Seal wanted between a plastic cap and the painted aluminium housing of a robot joint, against dust and splashing water (IP54).

The housing's end has a round recess, 113.6 mm in diameter and 1 mm deep. The wall inside it leaves a land only 2.8 mm wide, down to 108 mm. Six screw bosses widen it inwards to 48 mm from the axis. The M2.5 screws stand on a 104 mm circle, evenly spaced. The cap lies on the recess's rim, so the closed gap is 1 mm; its underside is flat inwards to 95 mm. The cap's brim is 2 mm of plastic and must not bow between the screws, which are 52 mm apart.

Caps come off for service, so the seal should be cheap to replace. We need 1,800 a year.

The brim is thin and its screws are far apart, so a hard gasket would bow the cap and leak between them. Closed-cell foam closes with little force and doesn't soak up water. It is cut from 1.5 mm sheet on a steel-rule die, which makes a cheap spare.

The rim sets the gap at 1 mm, so the foam is squeezed by a third once the brim meets the rim. The screws must be turned no further than that: they stand 4.8 mm inside the rim, with only foam under the brim, and would bend it down at the bosses.

The outside is 113.2 mm, 0.2 mm clear of the recess all round. The inside is 97 mm, so the ring covers the land and nearly the whole of each boss, and stays on the flat part of the cap. Six holes of 2.9 mm let the screws through. The foam surrounds each one. The screws go in last, so it is the wall of the recess that keeps the ring centred while the cap goes on.

CAD program (CadQuery, mm):

```python
"""Large cap gasket."""

import cadquery as cq

CLEAR = {2: 2.4, 2.5: 2.9, 3: 3.4, 4: 4.5, 5: 5.5, 6: 6.6, 8: 9}
D = 116
CAP_SCREWS = 6
CAP_CIRCLE = 104
BOSS_D = 8
GASKET = 1.5
GASKET_RIM = 1.2
CAP_SCREW = (2.5, 8)

outer = D - 2 * GASKET_RIM - 0.4
inner = CAP_CIRCLE - BOSS_D + 1

result = (
    cq.Workplane("XY")
    .circle(outer / 2)
    .circle(inner / 2)
    .extrude(GASKET)
    .faces(">Z")
    .workplane(origin=(0, 0, 0))
    .polarArray(CAP_CIRCLE / 2, 180 / CAP_SCREWS, 360, CAP_SCREWS)
    .hole(CLEAR[CAP_SCREW[0]])
)
```
